The two shells of a robot's body meet at a seam on each side and are screwed there. A trim piece has to hide seam and screws, and come off by hand for service.

- Groove: 390 × 36 mm with round ends, upright, centred 580 mm above the floor, 2 mm deep in the skin.
- Skin radius: 222 mm at the groove's foot, 216 at mid-height, 215 at its top.
- Six screw heads lie in the groove, 9 mm either side of the seam, at heights 485, 615 and 745. Their tops are about 0.1 mm below the skin.
- A flat steel rail runs behind the shells, its face 209.5 mm from the axis. Holes of 8 mm lead to it at heights 430, 560 and 700.
- It may stand up to 2 mm proud of the skin.
- 6,000 a year, identical left and right.

Since it has to come off without tools, the strip is held by magnets. The steel rail is already there behind the shells, so three magnets of 6 × 3 mm reach it through the holes.

It is a shallow tray moulded in ABS with 1.5 mm walls. Its face follows the body's curve and stands 1.7 mm proud of the skin, which gives fingers an edge. The rim goes down to the groove's floor, so the inside clears the screw heads by about 0.3 mm. It clears the groove by about 0.5 mm all round, and by 0.6 mm at the foot.

Each magnet is bonded to the end of a 4 mm peg. The skin curves and the rail is flat, so the pegs differ: about 7 mm long at the foot and 3 mm at the top. All three magnets then lie flat on the rail together.

Solid pegs would be nearly three times as thick as the 1.5 mm wall, and would leave sink marks on the visible face. So each peg has a 2.4 mm core hole from its end down to the wall's inner face. The plastic round it is 0.8 mm thick at the end and, with the draft, about 0.9 mm where it meets the wall.

The model, in build123d:

```python
"""Side strip."""

import functools
import math
from build123d import *

DRAFT, PIN_DRAFT = 0.7, 0.55  # degrees
LEAN, PIN_LEAN = (math.tan(math.radians(angle)) for angle in (DRAFT, PIN_DRAFT))
BODY = [(243, 222.5), (216.3, 520), (214, 920)]  # radius and height of the skin at foot, waist and top: a slender cone that flares toward its foot
GROOVE_WIDE, GROOVE_LONG, GROOVE_Z = 36, 390, 580
GROOVE_DEEP = 2
RAIL_X = 209.5
MAGNET, MAGNET_Z, MAGNET_PEG = (6, 3), (430, 560, 700), 4
PEG_CORE = 2.4  # keeps the pegs from sinking the visible face
STRIP_T = 1.5
STRIP_PROUD = 1.7
UP = (Align.CENTER, Align.CENTER, Align.MIN)
PX = (1, 0, 0)


def facing(at, way):
    return Location(Plane(at, z_dir=way))


def bosses(places, d, long, within):
    """Drafted bosses that grow from their end faces into the wall."""
    with BuildPart() as solid:
        with Locations(*places):
            Cone(d / 2, d / 2 + long * LEAN, long, align=UP)
        add(within, mode=Mode.INTERSECT)
    return solid.part


@functools.cache
def body_curve(inset=0):
    foot, waist, top = (Vector(r - inset, z) for r, z in BODY)
    return Wire([Edge.make_line(top, waist), Edge.make_tangent_arc(waist, waist - top, foot)])


@functools.cache
def body_ring(inset, bore=0):
    rows = [(r - inset, z) for r, z in BODY]
    with BuildPart() as ring:
        with BuildSketch(Plane.YZ):
            with BuildLine():
                add(body_curve(inset))
                Polyline(rows[-1], (bore, rows[-1][1]), (bore, rows[0][1]), rows[0])
            make_face()
        revolve(axis=Axis.Z)
    return ring.part


def side_slot(grow, taper=0):
    """The outline of the strip over the seam on the +x side."""
    with BuildPart() as slot:
        with BuildSketch(Plane.YZ.offset(RAIL_X)):
            with Locations((0, GROOVE_Z)):
                SlotOverall(GROOVE_LONG + 2 * grow, GROOVE_WIDE + 2 * grow, rotation=90)
        extrude(amount=100, taper=taper)
    return slot.part


def strip_body(inset):
    with BuildPart() as body:
        add(side_slot(-0.4 - inset, 1))
        add(body_ring(inset - STRIP_PROUD), mode=Mode.INTERSECT)
    return body.part


def peg_cores(places):
    """Drafted holes from the pegs' ends down to the wall's inner face."""
    with BuildPart() as cores:
        with Locations(*places):
            Cone(PEG_CORE / 2, PEG_CORE / 2 - 16 * PIN_LEAN, 16, align=UP)
        add(strip_body(STRIP_T), mode=Mode.INTERSECT)
    return cores.part


with BuildPart() as strip:
    add(strip_body(0))
    add([strip_body(STRIP_T), body_ring(GROOVE_DEEP)], mode=Mode.SUBTRACT)
    pegs = [facing((RAIL_X + MAGNET[1], 0, z), PX) for z in MAGNET_Z]
    add(bosses(pegs, MAGNET_PEG, 16, strip_body(STRIP_T / 2)))
    add(peg_cores(pegs), mode=Mode.SUBTRACT)

result = strip.part
```
